This is the front end of a servo motor. It bolts to the machine, carries the front bearing and closes the body. Distances count back from the mounting face.

- Machine: 140 mm square face, 110 j6 spigot up to 4 mm high, M10 screws on a 165 mm circle at 45°.
- Body: end face at 15 mm, bore 124 mm, joint tight to IP65.
- Four M6 bolts arrive from behind at ±56, ±39 mm from the axis. Their tips reach 5 mm, and each pulls up to 11 kN.
- Bearing, 62 × 16 mm: lies from 17 to 33 mm and carries 1,263 N across. It must slide at −20 °C, yet not turn in its seat at 100 °C.
- A wave washer 3 mm high presses it rearward with 170 N.
- Lip seal, 52 × 7 mm: from 3 to 10 mm.
- Rotor and windings begin at 42 mm.
- 5,000 a year.

The bolts need deep threads, so the plate is solid: 13 mm, plus a 2 mm land under the body. That thickness suits gravity die casting in A356, heat-treated to T6. Between the hub and the rim around it the metal thins to a 4 mm web, with eight ribs on each face.

Turning from both sides finishes the spigot, seal bore, bearing seat and register. The bearing seat is 62.04 mm. At −20 °C the aluminium closes on the ring by 62 × 11e-6 × 40 = 0.027 mm, so the ring still slides. An O-ring groove in the middle of the seat stops it from turning when hot.

The register enters the body by 8 mm and carries the sealing O-ring. Its wall is just over 3 mm under that groove.

The M6 holes are flat-bottomed and 13.4 mm deep, which takes the bolts' 10 mm and leaves 1.6 mm of closed metal under the mounting face. Four 11 mm holes take the machine's screws.

The part in build123d (millimetres):

```python
"""Front flange."""

from math import cos, radians, sin, tan
from build123d import *

POURED_STOCK = 1.2
SLIP = 0.04  # off a spigot's diameter
LEAD = 0.5  # lead-in chamfers
DRAFT = 1.5
RIB_DRAFT = 3
CORE_D = {3: 2.5, 4: 3.3, 5: 4.2, 6: 5, 8: 6.8}  # tap drills
POINT = 140  # drill point
GROOVE_W = 2.8
GROOVE_DEPTH = 1.5
GROOVE_AT = 2
CREEP_W = 2
CREEP_DEPTH = 1.25
FRAME = 140
FLANGE_T, FLANGE_R = 13, 11
LAND_T, LAND_PROUD, LAND_BLEND = 2, 0.4, 2
MOUNT_CIRCLE, MOUNT_D = 165, 11
SPIGOT_D, SPIGOT_BORE, SPIGOT_H = 110, 100, 3.5
HUB_D, HUB_BACK = 60, 2
RECESS_DEPTH, WEB_T = 8, 4
RIBS, RIB_W = 8, 3
DIMPLE_CIRCLE, DIMPLE_D, DIMPLE_ANGLES = 67, 3, (60, 200)
SEAL_D = 52
SEAL_FLOOR = 10
LIP_D, SPRING_FLOOR, SPRING_H = 48, 14, 3
FRONT_HUB_D, FRONT_HUB_END, INNER_RIB_H = 72, 35, 9
REGISTER_L, REGISTER_WALL = 8, 4.5
BODY_FRONT = -(FLANGE_T + LAND_T)
FLAT_W = 52
STEP_FOOT, LOBE_ROOT, LOBE_TIP, GROOVE_FOOT = (FLAT_W / 2, 65.5), (33, 62.5), (44.5, 62), (47.5, 52)
TIE_AT = (56, 39)
TIE_D = 6
TIES = [(i * TIE_AT[0], j * TIE_AT[1]) for i in (1, -1) for j in (1, -1)]
TIE_TAP, TIE_DRILL, TIE_POINT = 11.7, 13.4, 180  # flat-bottomed, to keep the mounting face shut
FRONT_BORE = 124
FRONT_BEARING = (30, 62, 16)
FRONT_BEARING_X = -(SPRING_FLOOR + SPRING_H + FRONT_BEARING[2])  # its rear face
FRONT_BEARING_MID = FRONT_BEARING_X + FRONT_BEARING[2] / 2
FLOAT_PLAY = 0.04
HIGH = (Align.CENTER, Align.CENTER, Align.MAX)


def lean(depth, angle):
    """How far a drafted wall moves over that depth."""
    return depth * tan(radians(angle))


def polar(r, angle):
    return r * cos(radians(angle)), r * sin(radians(angle))


def turned(x, y, angle):
    return x * cos(radians(angle)) - y * sin(radians(angle)), x * sin(radians(angle)) + y * cos(radians(angle))


def outline(corners, plane=Plane.XY):
    """A sketch through corners (x, y) or (x, y, radius)."""
    with BuildSketch(plane) as sketch:
        Polygon(*[c[:2] for c in corners], align=None)
        for radius in sorted({c[2] for c in corners if len(c) > 2}):
            round_ones = [Vector(*c[:2]) for c in corners if c[2:] == (radius,)]
            fillet([v for v in sketch.vertices() if any((Vector(v) - corner).length < 0.001 for corner in round_ones)], radius)
    return sketch.sketch


def section(corners):
    """A half section (radius, z) to revolve about Z."""
    return outline(corners, Plane.XZ)


def body_corners(flat=FRAME / 2, proud=0.0, groove_foot=GROOVE_FOOT):
    """The body's outline: four flats, and in each corner two lobes with the groove for a mounting screw between them."""
    half = [(FLAT_W / 2 + proud, flat, 0.8), (STEP_FOOT[0] + proud, STEP_FOOT[1] + proud, 0.8), (LOBE_ROOT[0], LOBE_ROOT[1] + proud, 8),
            (LOBE_TIP[0] + proud, LOBE_TIP[1] + proud, 2.5), (groove_foot[0] + proud, groove_foot[1] + proud / 2, 4)]
    corner = half + [(y, x, r) for x, y, r in reversed(half)]
    return [(*turned(x, y, -90 * k), r) for k in range(4) for x, y, r in corner]


def tapped_hole(d, thread, depth, point=POINT):
    """A blind tapped hole from z = 0 downward, with its drill's point."""
    r = CORE_D[d] / 2
    with BuildPart() as hole:
        revolve(section([(0, 0), (d / 2, 0), (d / 2, -thread), (r, -thread), (r, -depth), (0, -depth - lean(r, 90 - point / 2))]), Axis.Z)
    return hole.part


def register_corners(bore, face, way, length=REGISTER_L):
    """The outside of a spigot with its O-ring groove and lead-in, from its root at z = face toward way (1 or -1)."""
    r, root = (bore - SLIP) / 2, bore / 2 - GROOVE_DEPTH
    steps = [(r, 0), (r, GROOVE_AT), (root, GROOVE_AT), (root, GROOVE_AT + GROOVE_W), (r, GROOVE_AT + GROOVE_W), (r, length - LEAD), (r - LEAD, length)]
    return [(x, face + way * z) for x, z in steps]


def creep_groove(seat, middle):
    """Corners of the O-ring's groove in a bearing seat of that radius, toward -z."""
    front, rear = middle + CREEP_W / 2, middle - CREEP_W / 2
    return [(seat, front), (seat + CREEP_DEPTH, front), (seat + CREEP_DEPTH, rear), (seat, rear)]


def front_flange_casting():
    hub_face, web, land = -HUB_BACK + POURED_STOCK, -RECESS_DEPTH - WEB_T, BODY_FRONT - POURED_STOCK
    register_end, hub_end = BODY_FRONT - REGISTER_L - POURED_STOCK, -FRONT_HUB_END - POURED_STOCK
    register, inside, seat = FRONT_BORE / 2 + POURED_STOCK, FRONT_BORE / 2 - REGISTER_WALL, FRONT_BEARING[1] / 2 - POURED_STOCK
    with BuildPart() as flange:
        with BuildSketch(Plane.XY.offset(POURED_STOCK)):
            RectangleRounded(FRAME, FRAME, FLANGE_R)
        extrude(amount=-FLANGE_T - POURED_STOCK, taper=DRAFT)
        # The land has the body's outline, and blends into the plate round the lobes
        loft([outline(body_corners(FRAME / 2 - 0.5 - lean(z, DRAFT), LAND_PROUD + LAND_BLEND * share), Plane.XY.offset(-FLANGE_T - z))
              for z, share in ((0, 1), (LAND_T / 4, 0.5), (LAND_T / 2, 0.22), (LAND_T, 0), (LAND_T + POURED_STOCK, -0.08))])
        Cylinder(inside + 2, 3 * FRONT_HUB_END, mode=Mode.SUBTRACT)
        # Spigot, recessed web, seal hub, bearing hub and register
        revolve(section([
            (LIP_D / 2 - POURED_STOCK, POURED_STOCK - SEAL_FLOOR), (SEAL_D / 2 - POURED_STOCK - lean(SEAL_FLOOR - HUB_BACK, 3.5), POURED_STOCK - SEAL_FLOOR),
            (SEAL_D / 2 - POURED_STOCK, hub_face),
            (HUB_D / 2, hub_face), (HUB_D / 2 + lean(RECESS_DEPTH - HUB_BACK, 4), -RECESS_DEPTH, 1),
            (SPIGOT_BORE / 2 - lean(RECESS_DEPTH + SPIGOT_H, RIB_DRAFT), -RECESS_DEPTH, 1.5), (SPIGOT_BORE / 2, SPIGOT_H + POURED_STOCK),
            (SPIGOT_D / 2 + POURED_STOCK, SPIGOT_H + POURED_STOCK), (SPIGOT_D / 2 + POURED_STOCK + lean(SPIGOT_H, RIB_DRAFT), POURED_STOCK),
            (register + lean(REGISTER_L, DRAFT), POURED_STOCK), (register + lean(REGISTER_L, DRAFT), land), (register, register_end),
            (inside, register_end), (inside - lean(web - register_end, RIB_DRAFT), web, 1.5),
            (FRONT_HUB_D / 2 + lean(web - hub_end, DRAFT), web, 1.5), (FRONT_HUB_D / 2, hub_end),
            (seat, hub_end), (seat - lean(FRONT_HUB_END - SPRING_FLOOR, 2.1), -SPRING_FLOOR - POURED_STOCK),
            (LIP_D / 2 - POURED_STOCK + 0.2, -SPRING_FLOOR - POURED_STOCK)]), Axis.Z)
        # Ribs in the recess
        with BuildSketch(Plane.XY.offset(-RECESS_DEPTH)):
            with PolarLocations((HUB_D + SPIGOT_BORE) / 4, RIBS):
                Rectangle((SPIGOT_BORE - HUB_D) / 2 + 3, RIB_W + 2 * lean(RECESS_DEPTH - HUB_BACK, 4))
        extrude(amount=RECESS_DEPTH - HUB_BACK - 0.3, taper=4)
        # Ribs inside
        with BuildSketch(Plane.XY.offset(web)):
            with PolarLocations((FRONT_HUB_D / 2 + inside) / 2, RIBS):
                Rectangle(inside - FRONT_HUB_D / 2 + 3, RIB_W + 2 * lean(INNER_RIB_H, RIB_DRAFT))
        extrude(amount=-INNER_RIB_H, taper=RIB_DRAFT)
        with Locations(*[(*polar(DIMPLE_CIRCLE / 2, a), -RECESS_DEPTH) for a in DIMPLE_ANGLES]):
            Cone(DIMPLE_D / 2 - 0.2, DIMPLE_D / 2, WEB_T / 2, align=HIGH, mode=Mode.SUBTRACT)
    return flange.part


r, seal, seat = SPIGOT_D / 2, SEAL_D / 2, (FRONT_BEARING[1] + FLOAT_PLAY) / 2
register_end, behind = BODY_FRONT - REGISTER_L, -FRONT_HUB_END - 5
with BuildPart() as flange:
    add(front_flange_casting())
    # Mounting face and spigot
    revolve(section([(FRAME, 0), (r, 0), (r, SPIGOT_H - LEAD), (r - LEAD, SPIGOT_H), (r - 8, SPIGOT_H), (r - 8, 9), (FRAME, 9)]), Axis.Z, mode=Mode.SUBTRACT)
    # Hub face, seal bore, lip and bearing bore
    revolve(section([(0, 0), (HUB_D / 2 + 1, 0), (HUB_D / 2 + 1, -HUB_BACK), (seal + LEAD, -HUB_BACK),
                     (seal, -HUB_BACK - 2 * LEAD), (seal, -SEAL_FLOOR), (LIP_D / 2, -SEAL_FLOOR),
                     (LIP_D / 2, -SPRING_FLOOR), (seat, -SPRING_FLOOR), *creep_groove(seat, FRONT_BEARING_MID),
                     (seat, 2 * LEAD - FRONT_HUB_END), (seat + LEAD, -FRONT_HUB_END),
                     (FRONT_HUB_D / 2 + 1, -FRONT_HUB_END), (FRONT_HUB_D / 2 + 1, behind), (0, behind)]), Axis.Z, mode=Mode.SUBTRACT)
    # Land and register
    revolve(section([(FRAME, BODY_FRONT), *register_corners(FRONT_BORE, BODY_FRONT, -1), (r, register_end), (r, behind), (FRAME, behind)]),
            Axis.Z, mode=Mode.SUBTRACT)
    with PolarLocations(MOUNT_CIRCLE / 2, 4, 45):
        Hole(MOUNT_D / 2)
    with Locations(*[Location((x, y, BODY_FRONT), (180, 0, 0)) for x, y in TIES]):
        add(tapped_hole(TIE_D, TIE_TAP, TIE_DRILL, TIE_POINT), mode=Mode.SUBTRACT)

result = flange.part
```
